The last piece of our robot arm gives customers a standard tool face, ISO 9409-1-80-6-M8: six M8 on Ø80, a Ø50 recess and an 8 mm dowel hole.

Its other end fits over the wrist's output spigot, Ø108.88 and 17 mm long, which has eight radial M5 threads. Take the end face on that side as datum; the threads lie 9 mm in. An O-ring of 1.5 mm cord seals the spigot's end. A rubber cover for the screws needs a seat of Ø120, 19 mm wide.

Inside goes a round circuit board, Ø68, on four M3 spacers on Ø58. It feeds a panel socket with an M12 × 1 thread and a seal that wants a flat of Ø20, on the side opposite the dowel.

The wrist can put 200 N m through it. Keep the tool face within 80 mm of the datum. Coolant and frequent tool changes are normal. 200 a year.

I turn it from 6061 as a cup, Ø123 outside, and nickel plate it, because the face meets coolant and tool after tool.

The open end has a Ø109 bore, 17 mm deep, and eight countersunk holes that pull it onto the spigot. Behind it a Ø100 chamber, 38 mm deep, takes the board and its plugs. The step between the two bores is the spigot's seat and the O-ring's corner.

The floor is 21 mm thick, and the M8 threads are 14 mm or 1.75 diameters long. At 200 N m each screw carries 200 / (6 × 0.04) = 830 N across. Under the 6 mm deep recess 15 mm of floor remains. The tool face stands on a Ø100 boss, 76 mm from the datum, within the 80 mm allowed.

The six M8 holes are blind. In a 14 mm floor the same threads would run right through, and at a tool change coolant could get through them onto the board. In 21 mm, 14 mm of thread in a hole drilled 16.5 mm deep, plus 2 mm for the drill's point, leaves 2.5 mm closed.

The socket screws through the 11.5 mm side wall, 45 mm from the datum. Its seal can't close on a cylinder, so I spot-face a flat of Ø20, 1 mm deep.

The model, in CadQuery:

```python
"""Tool flange. The brief's datum lies at z = -1, as z = 0 is the face of the wrist's housing; the tool face looks down, at z = -77."""

import math
import cadquery as cq

GAP = 1  # between a housing's face and the link that turns on it

# The rim of a link: a spigot enters it and is held by radial screws under a band.
SEAT, BAND_WIDE = 120, 19
BORE, DEEP = 109, 17
RIM_SCREW, RIM_SCREWS = 5, 8  # thread, count

TOOL_D, TOOL_LONG, TOOL_BOSS, TOOL_FACE = 123, 74, 100, 77
TOOL_CIRCLE, TOOL_RECESS, TOOL_RECESS_DEEP = 80, 50, 6
TOOL_ROOM, TOOL_FLOOR, TOOL_PLUG_AT = 100, 56, 46
TOOL_POSTS = 58
TOOL_THREAD = 12  # fine thread of the socket; its lead's plug passes the hole
TOOL_SPOT, TOOL_SPOT_DEEP = 20, 1  # the flat seat of the socket's seal
COARSE = {3: 0.5, 8: 1.25}
TAP_DRILL = {3: 2.5, 8: 6.8}
CLEAR = {5: 5.5}
SUNK_HEAD, SUNK = 2.24, 0.5  # ISO 10642 head in diameters, and how far it lies under the surface
OVER = 0.2  # how far outside a round surface its holes start


def chamfered(points):
    """An outline whose corners may carry a chamfer as a third number."""
    out = []
    for before, point, after in zip([points[-1], *points], points, [*points[1:], points[0]]):
        if len(point) == 2:
            out.append(point)
            continue
        for other in (before, after):
            share = point[2] / math.dist(point[:2], other[:2])
            out.append((point[0] + (other[0] - point[0]) * share, point[1] + (other[1] - point[1]) * share))
    return out


def tool_flange_profile():
    recess, band_end = -TOOL_FACE + TOOL_RECESS_DEEP, -GAP - BAND_WIDE
    return [(0, recess), (TOOL_RECESS / 2, recess), (TOOL_RECESS / 2, -TOOL_FACE, 0.5), (TOOL_BOSS / 2, -TOOL_FACE, 0.5), (TOOL_BOSS / 2, -TOOL_LONG),
            (TOOL_D / 2, -TOOL_LONG, 1), (TOOL_D / 2, band_end, 0.3), (SEAT / 2, band_end), (SEAT / 2, -GAP, 0.5), (BORE / 2, -GAP, 1),
            (BORE / 2, -GAP - DEEP), (TOOL_ROOM / 2, -GAP - DEEP), (TOOL_ROOM / 2, -TOOL_FLOOR), (0, -TOOL_FLOOR)]


body = cq.Workplane("XZ").polyline(chamfered(tool_flange_profile())).close().revolve(360, (0, 0), (0, 1))

# Tool screws and dowel
tool_seat = cq.Workplane(cq.Plane((0, 0, -TOOL_FACE), (1, 0, 0), (0, 0, -1)))  # the tool face, z pointing out
body = (
    body.copyWorkplane(tool_seat)
    .polarArray(TOOL_CIRCLE / 2, 30, 360, 6)
    .cboreHole(TAP_DRILL[8], 8, 14, 14 + 2 * COARSE[8])  # blind, to keep coolant off the board
    .copyWorkplane(tool_seat)
    .pushPoints([(TOOL_CIRCLE / 2, 0)])
    .hole(8, 8)
)

# Board posts
body = (
    body.copyWorkplane(cq.Workplane("XY", origin=(0, 0, -TOOL_FLOOR)))
    .polarArray(TOOL_POSTS / 2, 45, 360, 4)
    .cboreHole(TAP_DRILL[3], 3, 6, 6 + 2 * COARSE[3])
)

# Radial screws of the rim
sink = SUNK_HEAD * RIM_SCREW + 2 * SUNK
screw_z = -GAP - min(BAND_WIDE, DEEP + 1) / 2
for k in range(RIM_SCREWS):
    angle = 2 * math.pi * (k + 0.5) / RIM_SCREWS
    x, y = math.cos(angle), math.sin(angle)
    start = SEAT / 2 + OVER
    outward = cq.Plane((start * x, start * y, screw_z), (0, 0, 1), (x, y, 0))
    body = body.copyWorkplane(cq.Workplane(outward)).cskHole(
        CLEAR[RIM_SCREW], sink + 2 * OVER, 90, (SEAT - BORE) / 2 + 0.5 + OVER
    )

# Threaded hole of the socket, with its spot face
wall = (TOOL_D - TOOL_ROOM) / 2 + 1
tool_plug = cq.Plane((-TOOL_D / 2 - OVER, 0, -TOOL_PLUG_AT), (0, 0, 1), (-1, 0, 0))
body = body.copyWorkplane(cq.Workplane(tool_plug)).cboreHole(
    TOOL_THREAD, TOOL_SPOT, TOOL_SPOT_DEEP + OVER, TOOL_SPOT_DEEP + wall + OVER
)

result = body
```
